- Covers the place on a robot's elbow where a cable conduit ends and its cables part, and holds the conduit's end.
- Datum: a point on the elbow's flat side face; z points outward.
- Face: M5 threads at (26, -10) and (-26, 10); a 32 mm cable hole centred at (0, 4).
- Conduit: 28 mm outside, 23 mm bore. Its end lies at (3.5, 2, 45). It leans 30 degrees from z, toward a line 30 degrees from +x to +y.
- Four leads go into the hole. Six leave toward -y in two stacks: at x = -11, up to 5 mm thick and 31 mm high; at x = 11, up to 7 mm thick and 24 mm high.
- The conduit flexes with every elbow movement. Spatter and dust.
- 300 a year.

The conduit comes in at a compound angle, and six leads leave along the face. A mould would need a slanting core for that. At 300 a year the cover is printed in PA12 powder, which needs no tool.

A 70 x 44 mm box, 38 mm high, stands over the cable hole. Its socket has a 3 mm wall and takes 12 mm of conduit, which is bonded in. A step of 1 mm stops the conduit's end and leaves a 26 mm opening, wider than its bore, so no edge meets the cables.

Two slots, 7 and 9 mm wide and open at the seat, let the cover go down over the six leads after they are laid. No lead has to be threaded through the wall.

The ends are solid round the screws, up to the heads. The heads sit in deep wells, 8 mm above the face, so short M5 x 16 screws do, and little plastic is squeezed.

The wells set the box's length. At 64 mm the end walls beside them would be too thin: 1.3 mm at the heads and 0.6 mm near the top, where the wells would break out through the rounded edge. The 70 mm leave at least 3.5 mm below the rounding.

CAD program (build123d, mm):

```python
"""Elbow harness cover."""

import math
from functools import cache
from typing import NamedTuple
from build123d import *

DRAFT = 1.5
LEAD_IN = 0.5
O_RING_GROOVE = (3, 1.5)
PITCH = {3: 0.5, 4: 0.7, 5: 0.8, 6: 1, 8: 1.25, 10: 1.5, 12: 1.75, 16: 2}
CLEAR = {3: 3.4, 4: 4.5, 5: 5.5, 6: 6.6, 8: 9, 10: 11, 12: 13.5, 16: 18}
TAP_DRILL = {3: 2.5, 4: 3.3, 5: 4.2, 6: 5, 8: 6.8, 10: 8.5, 12: 10.2, 16: 14}
DRILL_POINT = 140
CUT = Mode.SUBTRACT


def spot(side, level, at=(0, 0)):
    """The point at this level along the side's axis; at gives the two other coordinates, in x, y, z order."""
    u, v = at
    return Vector({"X": (level, u, v), "Y": (u, level, v), "Z": (u, v, level)}[side[-1]])


def sign(side):
    return -1 if side[0] == "-" else 1


def way(side):
    return spot(side, sign(side))


def facing(side, level=0, at=(0, 0)):
    """A plane through that point whose normal looks toward the side."""
    return Plane(spot(side, level, at), x_dir=(0, 1, 0) if side[-1] == "X" else (1, 0, 0), z_dir=way(side))


def on(side, level=0, at=(0, 0)):
    return Location(facing(side, level, at))


def across(axis, level):
    """The sketch plane at that level whose own x and y are the two other coordinates."""
    return {"X": Plane.YZ.offset(level), "Y": Plane.XZ.offset(-level), "Z": Plane.XY.offset(level)}[axis]


def polar(r, angle, centre=(0, 0)):
    return (centre[0] + r * math.cos(math.radians(angle)), centre[1] + r * math.sin(math.radians(angle)))


def slope(angle):
    return math.tan(math.radians(angle))


def oblong(u0, u1, v0, v1, r):
    return [(u1 - r, v0 + r, r), (u1 - r, v1 - r, r), (u0 + r, v1 - r, r), (u0 + r, v0 + r, r)]


def tangents(circles, inset=0):
    """For each circle, the straight that leaves it for the next."""
    runs = []
    for (u, v, r), (u2, v2, r2) in zip(circles, circles[1:] + circles[:1]):
        out = math.degrees(math.atan2(v2 - v, u2 - u) - math.acos((r - r2) / math.hypot(u2 - u, v2 - v)))
        runs.append((polar(r - inset, out, (u, v)), polar(r2 - inset, out, (u2, v2))))
    return runs


def outline(circles, inset=0, plane=Plane.XY):
    """The face inside a band that is drawn tight round the circles."""
    with BuildSketch(plane) as sketch:
        if len(circles) == 1:
            with Locations(circles[0][:2]):
                Circle(circles[0][2] - inset)
        else:
            runs = tangents(circles, inset)
            with BuildLine():
                for (a, b), (c, _) in zip(runs, runs[1:] + runs[:1]):
                    Line(a, b)
                    TangentArc(b, c, tangent=Vector(b) - Vector(a))
            make_face()
    return sketch.sketch


def slab(axis, circles, start, end, inset=0, mode=Mode.ADD):
    """An outline extruded along an axis."""
    extrude(outline(circles, inset, across(axis, start)), abs(end - start), dir=spot(axis, end - start).normalized(), mode=mode)


def turned(profile, plane=Plane.XY, mode=Mode.ADD):
    """A profile of (radius, height) or (radius, height, corner radius), revolved about the plane's normal."""
    with BuildSketch(Plane(plane.origin, x_dir=plane.x_dir, z_dir=-plane.y_dir)) as sketch:
        with BuildLine():
            Polyline(*[p[:2] for p in profile], close=True)
        make_face()
        for r, h, radius in (p for p in profile if len(p) > 2):
            fillet(sketch.vertices().sort_by_distance((r, h, 0))[0], radius)
    revolve(sketch.sketch, Axis(plane.origin, plane.z_dir), mode=mode)


def tapered(axis, circles, widest, *ends, inset=0, draft=DRAFT, edge=0):
    """A cast shape: the outline at one level, drafted toward one or two ends, whose edges are rounded."""
    with BuildPart() as shape:
        loft([outline(circles, inset + abs(level - widest) * slope(draft), across(axis, level)) for level in sorted({widest, *ends})], ruled=True)
        if edge:
            fillet([e for e in shape.edges() if any(abs(e.center().dot(spot(axis, 1)) - end) < 1e-3 for end in ends)], edge)
    return shape.part


class Cut(NamedTuple):
    """A machined feature. The tool comes from the side.

    face: all is taken down to the level, from depth above it; pocket: from the level down by depth; size is a diameter or an outline.
    bore: a seat with a lead-in. groove: for an O-ring in a face, by its outside. drill, ream, tap: blind holes, depth at full size. thru, tap_thru: through a wall of that depth.
    """
    kind: str
    side: str
    level: float
    size: object
    depth: float
    spots: list = [(0, 0)]

    def below(self, depth):
        return self.level - sign(self.side) * depth

    @property
    def drilled(self):
        """Depth of the drill's full diameter."""
        return self.depth + (2.5 * PITCH[self.size] if self.kind == "tap" else 0.55 if self.kind == "ream" else 0)


def hole_profile(cut):
    r, deep = cut.size / 2, cut.depth
    if cut.kind == "groove":
        return [(r - O_RING_GROOVE[0], 0), (r, 0), (r, -deep), (r - O_RING_GROOVE[0], -deep)]
    if cut.kind == "bore":
        return [(0, 0), (r + LEAD_IN, 0), (r, -LEAD_IN), (r, -deep), (0, -deep)]
    if cut.kind in ("thru", "tap_thru"):
        return [(0, 0), (r, 0), (r, -deep), (0, -deep)]
    core = TAP_DRILL[cut.size] / 2 if cut.kind == "tap" else round(cut.size - 0.2, 1) / 2 if cut.kind == "ream" else r
    step = [(r, -deep), (core, -deep)] if core < r else []
    return [(0, 0), (r, 0), *step, (core, -cut.drilled), (0, -cut.drilled - core / slope(DRILL_POINT / 2))]


def machine(cuts):
    """Takes machined features off the part that is being built."""
    for cut in cuts:
        if cut.kind in ("face", "pocket"):
            end = cut.below(cut.depth if cut.kind == "pocket" else -cut.depth)
            for u, v in cut.spots:
                shape = [(a + u, b + v, r) for a, b, r in cut.size] if isinstance(cut.size, list) else [(u, v, cut.size / 2)]
                slab(cut.side[1], shape, cut.level, end, mode=CUT)
        else:
            with BuildPart(mode=Mode.PRIVATE) as tool:
                turned(hole_profile(cut))
            with Locations(*[on(cut.side, cut.level, at) for at in cut.spots]):
                add(tool.part, mode=CUT)


JUNCTION_L, JUNCTION_H, JUNCTION_SCREWS = 70, 38, [(26, -10), (-26, 10)]  # the length leaves 3.5 beside the screws' wells, below the rounding
ELBOW_JUNCTION = (-146, 92)
ELBOW_JUNCTION_W = 44


def oblong_about(at, w, h, r):
    return oblong(at[0] - w / 2, at[0] + w / 2, at[1] - h / 2, at[1] + h / 2, r)


CONDUIT_D, CONDUIT_GRIP = 28, 12  # corrugated polyurethane, bore 23, which bears the bends of R45 at the ends of the ranges
JUNCTION_HEADS, JUNCTION_WALL, JUNCTION_ROOM = 8, 3, 38
CONDUIT_SOCKET = Pos(0, 0, JUNCTION_H) * Rot(0, 0, 30) * Rot(0, 30, 0) * Pos(0, 0, 8)  # the conduit's end; it leans toward the elbow's pivot
WRIST_LEAD_WAYS = [(-72 - 7 * k, -157, d) for k, d in enumerate((4, 5, 5, 4))]  # x, y and diameter in the elbow's own axes; its y, counted from the datum's -146, is x here
FEEDER_LEAD_WAYS = [(-84, -135, 7), (-73, -135, 6)]


def cover_body(width):
    add(tapered("Z", oblong_about((0, 0), JUNCTION_L, width, 5), 0, JUNCTION_H, edge=3))


def cover_room(width, front, notches):
    """Open toward the seat; front: the wall toward -y. A notch comes down over the leads: the sign of its wall's y, and its x, height and width."""
    slab("Z", oblong(-JUNCTION_ROOM / 2, JUNCTION_ROOM / 2, front - width / 2, width / 2 - JUNCTION_WALL - 0.5, 1.5), 0, JUNCTION_H - JUNCTION_WALL, mode=CUT)
    for wall, x, height, d in notches:
        slab("Y", [(x, -d, d / 2), (x, height - d / 2, d / 2)], 0, wall * width, mode=CUT)
    machine([Cut("thru", "+Z", JUNCTION_H, CLEAR[5], JUNCTION_H, JUNCTION_SCREWS), Cut("thru", "+Z", JUNCTION_H, 9, JUNCTION_H - JUNCTION_HEADS, JUNCTION_SCREWS)])


@cache
def make_elbow_harness_cover():
    """The conduit is bonded into its socket when the loom is made."""
    socket, r = Plane(CONDUIT_SOCKET), CONDUIT_D / 2
    with BuildPart() as cover:
        cover_body(ELBOW_JUNCTION_W)
        turned([(0, -19), (r + JUNCTION_WALL, -19), (r + JUNCTION_WALL, CONDUIT_GRIP), (0, CONDUIT_GRIP)], socket)
        cover_room(ELBOW_JUNCTION_W, JUNCTION_WALL + 0.5, [(-1, y - ELBOW_JUNCTION[0], JUNCTION_H - 5, d + 2) for _, y, d in (WRIST_LEAD_WAYS[1], FEEDER_LEAD_WAYS[0])])
        turned([(0, -20), (r - 1, -20), (r - 1, 0), (r, 0), (r, CONDUIT_GRIP - 1), (r + 1, CONDUIT_GRIP), (0, CONDUIT_GRIP)], socket, CUT)
    return cover.part


result = make_elbow_harness_cover()
```
